A rocking beam on the side of an outdoor robot turns on a fixed axle, and this part keeps it from sliding off the end.

The axle, from its shoulder outward:
- the journal, 24.95 mm in diameter, ends at the shoulder with a 0.5 chamfer;
- a plain 20 mm diameter follows for 2 mm, then a relief groove, then an M20 x 1 thread that ends 12 from the shoulder;
- a locknut 6 high, with a face of 26 mm, clamps the part against the shoulder.

The beam's outer bush is plastic, with a flange of 25 mm bore and 35 mm outside diameter. It rocks 10 degrees each way against this part, with 0.4 mm of end play that the shoulder sets.

A knock on a wheel presses it outward with 500 N. Grit and water get in. Two in each robot, 50 a year.

The load is light: 500 N on the flange's ring of 470 mm² is about 1 MPa. What matters is a flat, hard face that grit and a rocking plastic flange don't wear.

A plain ring turned from 6061 and hard anodised gives that face and doesn't rust. Its outside diameter is 35 mm, so it backs the whole flange and no edge digs into the plastic.

The bore is 20.1 mm, an easy slide over the thread that still centres the ring on the axle's plain part. It leaves a ring of the shoulder to clamp on.

At 4 mm thick it reaches past the plain part into the relief groove, so the nut clamps the ring before its thread runs out. The nut then ends 10 mm from the shoulder, with 2 mm of thread to spare.

All edges have a 0.3 mm chamfer, and tumbling removes the burrs before anodising.

The model, in OpenSCAD:

```openscad
// Thrust washer.

$fn = 96;

PIVOT_FLANGE = 35;  // flange of the plain bush
PIVOT_THREAD = 20;
THRUST_T = 4;

module ring_profile(bore, outside, length, edge = 0.3) {
    r = bore / 2;
    big = outside / 2;
    polygon([
        [r, edge], [r + edge, 0], [big - edge, 0], [big, edge],
        [big, length - edge], [big - edge, length], [r + edge, length], [r, length - edge]
    ]);
}

module thrust_washer() {
    rotate_extrude()
        ring_profile(PIVOT_THREAD + 0.1, PIVOT_FLANGE, THRUST_T);
}

thrust_washer();
```
